This cap closes the hose-free end of a slotted air cylinder, 4,000 a year. Datum: bore axis and barrel end face, x towards the slot.

- Barrel: 42 × 45 mm, bore 25 mm, four M4 threads at x ±16.25, z ±17.5.
- Air at 8 bar arrives through a 4.5 mm passage at x −16.5. A 5 × 1 mm O-ring seals the passage at the joint. The air must reach a cushion tube on the axis, whose press shank is 16.04 mm across and 6 mm long.
- In the last 18 mm of stroke air leaves only past an M4 × 0.5 needle, set from the slot's side.
- A sealing band's tail, 4.1 mm wide, leaves the barrel at x 12.5 to 14.3. A plate clamps it with two M2.5 screws, 13 mm from the barrel and 5.4 mm off centre. The plate is 2.5 mm thick, its top at x 20.8.
- A snap-on cover hides the clamp.
- Mounting feet need M3 threads in pairs 19 mm apart on the end face.

Hollows, corner pockets and a spigot would waste much metal if cut from solid, so the cap is a gravity die casting in A356. Faces that seal or locate are milled, with 1.1 mm of stock.

A 24.9 mm spigot, 6 mm long, centres the cap. Its O-ring groove has a 22.6 mm root, which squeezes a 1.5 mm cord by a fifth. The tube presses into a 16 mm seat, with a cast hollow behind it.

One 4.5 mm cross hole, 7 mm from the joint, links passage and hollow. It is drilled from the band's channel, and a pressed 5 mm ball shuts its mouth. The channel lies under the snap-on cover, so the ball is out of sight.

The slot's side is milled to a shelf at x 18.3, which puts the clamp plate's top at 20.8. Undercuts in the shelf's side walls hold the snap-on cover. At 8 bar the bore gives 393 N and the passage's O-ring seat, 6.9 mm across, another 30 N, so the four screws share 423 N: about 113 N on each of the two beside the passage, 98 N on each of the others. Their pockets are open at the corners.

The model, in build123d:

```python
"""Return cap."""

import functools
import math
from build123d import *

BORE = 25
HEIGHT = 45
CAP_L = 20
BARREL_W = 42
SIDE, TOP = BARREL_W / 2, HEIGHT / 2
M2_5 = (2.5, 0.45, 2.05)
M3 = (3, 0.5, 2.5)
M4_FINE = (4, 0.5, 3.5)
POINT = 140  # drill point angle
CORNER_X, CORNER_Z = 4, 3
TIE_X, TIE_Z = 16.25, 17.5  # cap screws
TIES = [(x, z) for x in (TIE_X, -TIE_X) for z in (TIE_Z, -TIE_Z)]
PASSAGE_X, PASSAGE_D = -16.5, 4.5  # air to the near chamber
CAP_X, CAP_BEVEL = 25, 7
CAP_DRAFT, CORE_DRAFT, CAP_STOCK = 1, 2.5, 1.1
TIE_SEAT, TIE_POCKET, TIE_SPOT_D, TIE_HOLE_D = 15.5, 8.5, 8, 4.5
MOUNT_HALF, MOUNT_OUT, MOUNT_THREAD = 9.5, 18, 6
MOUNTS = [(x, z) for z in (MOUNT_OUT, -MOUNT_OUT) for x in (MOUNT_HALF, -MOUNT_HALF)] + [(-MOUNT_OUT, z) for z in (-MOUNT_HALF, MOUNT_HALF)]
SPIGOT_D, SPIGOT_L, SPIGOT_LEAD = BORE - 0.1, 6, 0.5
RING_ROOT, RING_W, RING_Y = 22.6, 2, -2.8  # O-ring groove
HUB_D, HUB_CORE, HUB_END = 16, 13.8, 10.5
CORED_Z, CORED_W, CORED_H, CORED_DEEP = 17.6, 12, 4.6, 13  # cored above and below the hub
PASSAGE_SEAT_D, PASSAGE_SEAT = 6.9, 0.8
SHELF_X, SHELF_W = 18.3, 19
CHANNEL_X, CHANNEL_W, CHANNEL_END, CHANNEL_R = BORE / 2, 5.4, 18.5, 2
TAB_X, TAB_W, TAB_FROM = 15, 7.6, CHANNEL_END - CHANNEL_R
CATCH_H, CATCH_DEEP, CATCH_FROM, CATCH_TO = 1.2, 0.5, 4, 15.5  # grooves for the clip
DISC_D = 10  # undercuts are left by a disc of this size
NEEDLE_Y, NEEDLE_Z = 8, 8
NEEDLE_BORE, NEEDLE_BORE_X, NEEDLE_THREAD_X, NEEDLE_ROOM_X = 5, 12, 6.5, 5
NEEDLE_CLEAR_D, NEEDLE_LEAD_D = 6.2, 5.7  # 30 degree lead-in for the O-ring
JET_D, JET_END, BLEED_D, BLEED_X = 2, -0.5, 1.5, 5.5  # throttle holes
RECESS_AT = (-1.5, 3.7)  # joins the throttle to the hollow
PASSAGE_DEEP = 11.4
GALLERY_Y, GALLERY_DEEP = 7, CHANNEL_X - PASSAGE_X + 0.5  # return cap's cross hole
STOPPER_SEAT_D = 4.92
STOPPER_SEAT = 4
CLAMP_Y = 13
CLAMP_Z = 5.4
CLAMP_THREAD, CLAMP_SINK = 6.5, 2.8
UP = (Align.CENTER, Align.CENTER, Align.MIN)
DOWN = (Align.CENTER, Align.CENTER, Align.MAX)
CUT = Mode.SUBTRACT


def across(y):
    """The plane square to the barrel at y; it faces -Y."""
    return Plane.XZ.offset(-y)


def facing(at, way):
    """A place whose Z points along way."""
    return Plane(origin=at, z_dir=way).location


def span(u0, u1, v0, v1):
    """Corners of a rectangle between limits."""
    (u0, u1), (v0, v1) = sorted((u0, u1)), sorted((v0, v1))
    return [(u0, v0), (u1, v0), (u1, v1), (u0, v1)]


def strip(u0, u1, width, at=0):
    """Corners of a rectangle from u0 to u1, centred on at."""
    return span(u0, u1, at - width / 2, at + width / 2)


def turned(profile):
    """A solid of revolution about Z from (radius, z) corners."""
    with BuildPart() as part:
        with BuildSketch(Plane.XZ):
            Polygon(*profile, align=None)
        revolve(axis=Axis.Z)
    return part.part


def tip(d):
    """Height of a drill's point."""
    return d / 2 / math.tan(math.radians(POINT / 2))


def drilled(d, depth):
    """A blind hole down from z = 0."""
    return turned([(0, 0), (d / 2, 0), (d / 2, -depth), (0, -depth - tip(d))])


def pilot_depth(thread, depth):
    return depth + 2 * thread[1]


def tapped(thread, depth, sink=None, pilot=None):
    """A countersunk, tapped hole down from z = 0."""
    major, _, drill = thread
    sink, pilot = sink or major + 0.6, pilot or pilot_depth(thread, depth)
    return turned([(0, 0), (sink / 2, 0), (major / 2, (major - sink) / 2), (major / 2, -depth),
                   (drill / 2, -depth), (drill / 2, -pilot), (0, -pilot - tip(drill))])


def core_pin(depth, wide, high=None):
    """A drafted core with a rounded tip, from the parting into the cap; round if it has one size."""
    with BuildPart() as pin:
        with BuildSketch(across(-CAP_STOCK)):
            if high:
                RectangleRounded(wide, high, 1.6)
            else:
                Circle(wide / 2)
        extrude(amount=-depth, taper=CORE_DRAFT)
        fillet(pin.edges().group_by(Axis.Y)[-1], 0.6)
    return pin.part


def tie_pocket(x, z):
    """A cap screw's place, with X pointing out of the corner."""
    return Pos(x, z) * Rot(Z=math.copysign(70 if x > 0 else 135, z))


def cap_cores():
    """The hollows that are cast in from the barrel's side."""
    hub = Pos(0, -SPIGOT_L, 0) * core_pin(SPIGOT_L + CAP_STOCK + HUB_END, HUB_CORE)
    return [hub, *[Pos(0, 0, z) * core_pin(CORED_DEEP, CORED_W, CORED_H) for z in (CORED_Z, -CORED_Z)]]


@functools.cache
def cap_casting():
    """The gravity die casting that the cap is machined from."""
    with BuildPart() as cap:
        with BuildSketch(across(-CAP_STOCK)) as outline:
            upper = [(CAP_X, TOP - CAP_BEVEL), (CAP_X - CAP_BEVEL, TOP), (CORNER_X - SIDE, TOP), (-SIDE, TOP - CORNER_Z)]
            Polygon(*upper, *[(x, -z) for x, z in reversed(upper)], align=None)
            fillet(outline.vertices(), 2.5)
        extrude(amount=-(CAP_L + 2 * CAP_STOCK), taper=CAP_DRAFT)
        with BuildSketch(across(-CAP_STOCK)):
            Circle(SPIGOT_D / 2 + CAP_STOCK + 0.2)
        extrude(amount=SPIGOT_L, taper=2)
        fillet(cap.edges().filter_by(GeomType.CIRCLE).sort_by(SortBy.LENGTH)[-1], 1.5)
        with BuildSketch(across(CAP_L + CAP_STOCK)) as trough:
            Polygon(*strip(SHELF_X + CAP_STOCK, CAP_X + 5, SHELF_W - 2 * CAP_STOCK), align=None)
            fillet(trough.vertices(), 2.2)
        extrude(amount=CAP_L + 2 * CAP_STOCK, taper=1.5, mode=CUT)
        # Screw pockets, open at the corners
        for x, z in TIES:
            with BuildSketch(across(CAP_L + CAP_STOCK)):
                with Locations(tie_pocket(x, z)):
                    SlotCenterPoint((TIE_POCKET, 0), (0, 0), TIE_POCKET)
            extrude(amount=CAP_L - TIE_SEAT, taper=CORE_DRAFT, mode=CUT)
        add(cap_cores(), mode=CUT)
    return cap.part


@functools.cache
def cap_without_ports():
    with BuildPart() as cap:
        add(cap_casting())
        split(bisect_by=across(CAP_L))  # the outer face is milled flat for the feet
        # Joint face, spigot with its O-ring groove, and the tube's seat
        r, near, far = SPIGOT_D / 2, -RING_Y - RING_W / 2, -RING_Y + RING_W / 2
        with Locations(facing((0, 0, 0), (0, -1, 0))):
            add(turned([(HEIGHT, 0), (HEIGHT, CAP_L), (0, CAP_L), (0, 0), (HUB_D / 2, 0), (HUB_D / 2, SPIGOT_L - SPIGOT_LEAD),
                        (HUB_D / 2 + SPIGOT_LEAD, SPIGOT_L), (r - SPIGOT_LEAD, SPIGOT_L), (r, SPIGOT_L - SPIGOT_LEAD),
                        (r, far), (RING_ROOT / 2, far), (RING_ROOT / 2, near), (r, near), (r, 0)]), mode=CUT)
        with Locations(across(0)):
            with Locations(*TIES):
                Hole(TIE_HOLE_D / 2)
            with Locations((PASSAGE_X, 0)):
                Hole(PASSAGE_SEAT_D / 2, PASSAGE_SEAT)
        with BuildSketch(across(CAP_L)), Locations(*[tie_pocket(x, z) for x, z in TIES]):
            SlotCenterPoint((TIE_SPOT_D, 0), (0, 0), TIE_SPOT_D)
        extrude(amount=CAP_L - TIE_SEAT, mode=CUT)
        with Locations(*[facing((x, CAP_L, z), (0, 1, 0)) for x, z in MOUNTS]):
            add(tapped(M3, MOUNT_THREAD), mode=CUT)
        # Shelf for the clip, channel for the inner band
        with BuildSketch(across(CAP_L)):
            Polygon(*strip(SHELF_X, CAP_X, SHELF_W), align=None)
        extrude(amount=CAP_L, mode=CUT)
        with BuildSketch(Plane.YZ.offset(TAB_X)) as notch:  # the band's tail is pulled through here and trimmed; the clip's tab then shuts it
            Polygon(*strip(TAB_FROM, 2 * CAP_L, TAB_W), align=None)
            fillet(notch.vertices(), CHANNEL_R)
        extrude(amount=SHELF_X - TAB_X, mode=CUT)
        with BuildSketch(Plane.YZ.offset(CHANNEL_X)) as channel:
            Polygon(*strip(-SPIGOT_L, CHANNEL_END, CHANNEL_W), align=None)
            fillet(channel.vertices(), CHANNEL_R)
        extrude(amount=SHELF_X - CHANNEL_X, mode=CUT)
        with BuildSketch(Plane.YZ.offset(SHELF_X)) as catch:
            Polygon(*strip(CATCH_FROM - DISC_D / 2, CATCH_TO + DISC_D / 2, SHELF_W + 2 * CATCH_DEEP), align=None)
            fillet(catch.vertices(), DISC_D / 2)
        extrude(amount=CATCH_H, mode=CUT)
        with Locations(Plane.YZ.offset(SHELF_X)):
            with Locations((CLAMP_Y, CLAMP_Z), (CLAMP_Y, -CLAMP_Z)):
                add(tapped(M2_5, CLAMP_THREAD, sink=CLAMP_SINK), mode=CUT)
            # Throttle: chamber, bleed hole, needle, jet, recess, hollow
            with Locations((NEEDLE_Y, NEEDLE_Z)):
                Hole(NEEDLE_BORE / 2, SHELF_X - NEEDLE_BORE_X)
                Cylinder(NEEDLE_CLEAR_D / 2, CAP_X - SHELF_X, align=UP, mode=CUT)
                Cone(NEEDLE_BORE / 2, NEEDLE_LEAD_D / 2, (NEEDLE_LEAD_D - NEEDLE_BORE) / 2 * math.sqrt(3), align=DOWN, mode=CUT)
                Hole(M4_FINE[0] / 2, SHELF_X - NEEDLE_THREAD_X)
                add(drilled(M4_FINE[2], SHELF_X - NEEDLE_ROOM_X), mode=CUT)
                add(drilled(JET_D, SHELF_X - JET_END), mode=CUT)
        with Locations(facing((BLEED_X, -SPIGOT_L, NEEDLE_Z), (0, -1, 0))):
            add(drilled(BLEED_D, SPIGOT_L + NEEDLE_Y), mode=CUT)
        with BuildSketch(across(NEEDLE_Y)):
            with Locations(RECESS_AT):
                Circle(DISC_D / 2)
        extrude(amount=RING_W / 2, both=True, mode=CUT)
    return cap.part


# A cross hole joins the barrel's passage to the cushion tube; a pressed ball shuts it under the band
with BuildPart() as cap:
    add(cap_without_ports())
    with Locations(facing((CHANNEL_X, GALLERY_Y, 0), (1, 0, 0))):
        add(drilled(PASSAGE_D, GALLERY_DEEP), mode=CUT)
        Cylinder(STOPPER_SEAT_D / 2, STOPPER_SEAT, align=DOWN, mode=CUT)
    with Locations(facing((PASSAGE_X, 0, 0), (0, -1, 0))):
        add(drilled(PASSAGE_D, PASSAGE_DEEP), mode=CUT)

result = cap.part
```
